Between every two neighbouring coils of a servo motor's stator, which belong to different phases of a 400 V winding, there must be a sheet of insulation. The gap in the middle of each slot is 0.3 mm wide. From the motor axis it runs from an iron bridge at radius 15.9 to the yoke's corner at 25.4. The iron is 50.4 long, and the coils bulge past it at both ends. The piece is slid in endwise after the yoke is on, and is then potted in epoxy. The winding may reach 140 °C. Twelve slots a motor make 60,000 pieces a year.

A flat strip is enough, because the slot's own gap holds it in the middle and the resin then fixes it. It is cut from the reel on a steel-rule die, with no folds.

The material is a polyester (PET) laminate of class F: film between two resin-saturated fleeces. Plain class B film would not do at 140 °C.

At 0.2 thick it slides into the 0.3 gap. It is 9 wide and lies from radius 16.3 to 25.3, so it covers the coils' full height and stays just clear of bridge and yoke. Its length is 55.4, which lets it stand 2.5 beyond the iron at each end, where the neighbouring coils still face each other.

The model, in build123d:

```python
"""Phase separator.

x runs outward from the strip's inner edge, which lies at radius 16.3 in the motor; y runs along the motor axis, from the middle of the iron.
"""

import functools
from build123d import *

SHEET = 0.35
VARNISH = 0.01
SHEETS = 140
LAYER = SHEET + VARNISH
STACK = LAYER * SHEETS - VARNISH
SEPARATOR_T = 0.2
SEPARATOR_W = 9
SEPARATOR_OVER = 2.5


@functools.cache
def make_phase_separator():
    """A flat strip in the middle of a slot, between the coils of two phases."""
    with BuildPart() as separator:
        Box(SEPARATOR_W, STACK + 2 * SEPARATOR_OVER, SEPARATOR_T, align=(Align.MIN, Align.CENTER, Align.CENTER))
    return separator.part


result = make_phase_separator()
```
